Needed: the arm-side housing of a three-pole motor connector for a plug-in quadcopter arm, 8,000 a year.

All positions are on the arm's axis, x outward.
- It is carried in a metal cup, 10.9 mm across, from x = −2 to 3. An M2 screw tip enters from +y at x = 0. The housing must float 0.25 mm so that the contacts carry no side load.
- It passes through a 14 mm bore into a shroud 14.1 mm across, with a flat at y = 5.5 and a floor at x = −15.
- Three bought female contacts for 4 mm pins, 5 mm across and 11 long, sit at (y, z) = (−3.46, 0) and (1.73, ±3), with mouths at x = −14.
- Three 3 mm leads arrive from +x and are soldered before the contacts go in.
- Unplugging pulls each contact with up to 20 N, also after damp storage.

Damp nylon relaxes, so a press fit alone cannot be trusted with 20 N on each contact. The housing is moulded in PA6, which can be heat-staked: after assembly a hot tool closes a 0.5 mm lip, open 4.5 mm, over each 5 mm contact.

Each contact has its own pocket. It grips at 4.92 mm over the inner 3 mm and opens from there to the face, so the contact presses in from the front after soldering. A 1 mm floor backs it against the push of mating. Three 3.4 mm holes lead the wires through.

The body is 13.5 mm round and keyed by a flat at 5.25. It is clear by 0.25 mm a side in the 14 mm bore, 0.3 mm round the shroud and 0.25 mm at the shroud's flat, so it keeps its float once plugged in. A 13.7 mm body would have only 0.15 mm a side in the bore, 0.1 mm short of the need. A 10.4 mm spigot floats in the 10.9 mm cup. A blind 2.6 mm hole takes the M2 screw loosely, so it retains the housing without clamping it.

CAD program (FreeCAD, mm):

```python
"""Arm plug. The leads are threaded through it and soldered to their contacts in the open; each contact is then pressed back into a pocket of its own and heat-staked there.
Drawn as staked, with the lips closed. It is moulded with the pockets open to the face, which then stands 0.1 mm further out, at x = -14.6, as stock for the lips."""

import math
import FreeCAD as App
import Part
from FreeCAD import Vector

DRAFT = 0.6
PLUG_NOSE = -2
CUP_END = 3
KEEPER_X = 0
KEEPER_HOLE = 2.6
KEEPER_DEPTH = 1.6
ARM_PLUG_D, ARM_PLUG_FLAT, ARM_PLUG_FACE, SPIGOT_D, FLOAT = 13.5, 5.25, -14.5, 10.4, 0.25  # the body floats in the 14 mm bore and the shroud too
BULLET_PITCH = 6
BULLET_BODY_D = 5
BULLET_SEAT = 4.92
SLEEVE_L = 11
BULLET_GRIP = 3
CONTACT_WALL = 1
LIP_BORE = 4.5
LEAD_HOLE = 3.4
LEAD_HOLE_R = 2.55
BULLET_R = BULLET_PITCH / math.sqrt(3)
SLOPE = math.tan(math.radians(DRAFT))
ALONG = Vector(1, 0, 0)
BACK = Vector(-1, 0, 0)
SIDEWAYS = Vector(0, 1, 0)


def at_poles(shape, radius):
    """Copies of a shape on the X axis, moved out to the three poles."""
    moved = shape.translated(Vector(0, -radius, 0))
    return [moved.rotated(Vector(0, 0, 0), ALONG, turn) for turn in (-120, 0, 120)]  # upper, middle, lower


def flatted(diameter, flat, x, inset=0):
    """The connector's section: round, with a flat that faces +y on the arm."""
    r, y = diameter / 2 - inset, flat - inset
    z = math.sqrt(r**2 - y**2)
    start, end = Vector(x, y, z), Vector(x, y, -z)
    arc = Part.Arc(start, Vector(x, -r, 0), end).toShape()
    return Part.Wire([arc, Part.LineSegment(end, start).toShape()])


def arm_plug_outside(face):
    chamfer = 0.25
    length = PLUG_NOSE - face
    body = Part.makeLoft([
        flatted(ARM_PLUG_D, ARM_PLUG_FLAT, PLUG_NOSE),
        flatted(ARM_PLUG_D, ARM_PLUG_FLAT, face + chamfer, (length - chamfer) * SLOPE),
        flatted(ARM_PLUG_D, ARM_PLUG_FLAT, face, length * SLOPE + chamfer),
    ], True, True)
    spigot_l = CUP_END - FLOAT - PLUG_NOSE
    spigot = Part.makeCone(SPIGOT_D / 2, SPIGOT_D / 2 - spigot_l * SLOPE, spigot_l, Vector(PLUG_NOSE, 0, 0), ALONG)
    return body.fuse(spigot).removeSplitter()


def contact_pockets():
    """Each grips its contact at the floor, and is drafted from there to the lip."""
    floor, seat, free = PLUG_NOSE - CONTACT_WALL, BULLET_SEAT / 2, BULLET_BODY_D / 2
    grip = floor - BULLET_GRIP
    lip = floor - SLEEVE_L
    pocket = Part.makeCylinder(seat, BULLET_GRIP, Vector(floor, 0, 0), BACK).multiFuse([
        Part.makeCone(seat, free, 0.3, Vector(grip, 0, 0), BACK),
        Part.makeCone(free, free + (grip - lip) * SLOPE, grip - 0.3 - lip, Vector(grip - 0.3, 0, 0), BACK),
    ])
    return at_poles(pocket, BULLET_R)


def lead_holes():
    length = CUP_END - FLOAT - PLUG_NOSE + CONTACT_WALL
    hole = Part.makeCone(LEAD_HOLE / 2, LEAD_HOLE / 2 + length * SLOPE, length, Vector(PLUG_NOSE - CONTACT_WALL, 0, 0), ALONG)
    return at_poles(hole, LEAD_HOLE_R)


plug = arm_plug_outside(ARM_PLUG_FACE)
plug = plug.cut(contact_pockets())
plug = plug.cut(lead_holes())
lip_bore = Part.makeCylinder(LIP_BORE / 2, SLEEVE_L, Vector(ARM_PLUG_FACE, 0, 0), ALONG)
plug = plug.cut(at_poles(lip_bore, BULLET_R))
keeper_hole = Part.makeCylinder(KEEPER_HOLE / 2, KEEPER_DEPTH, Vector(KEEPER_X, SPIGOT_D / 2 - KEEPER_DEPTH, 0), SIDEWAYS)
plug = plug.cut(keeper_hole)

result = plug.removeSplitter()
Part.show(result)
```
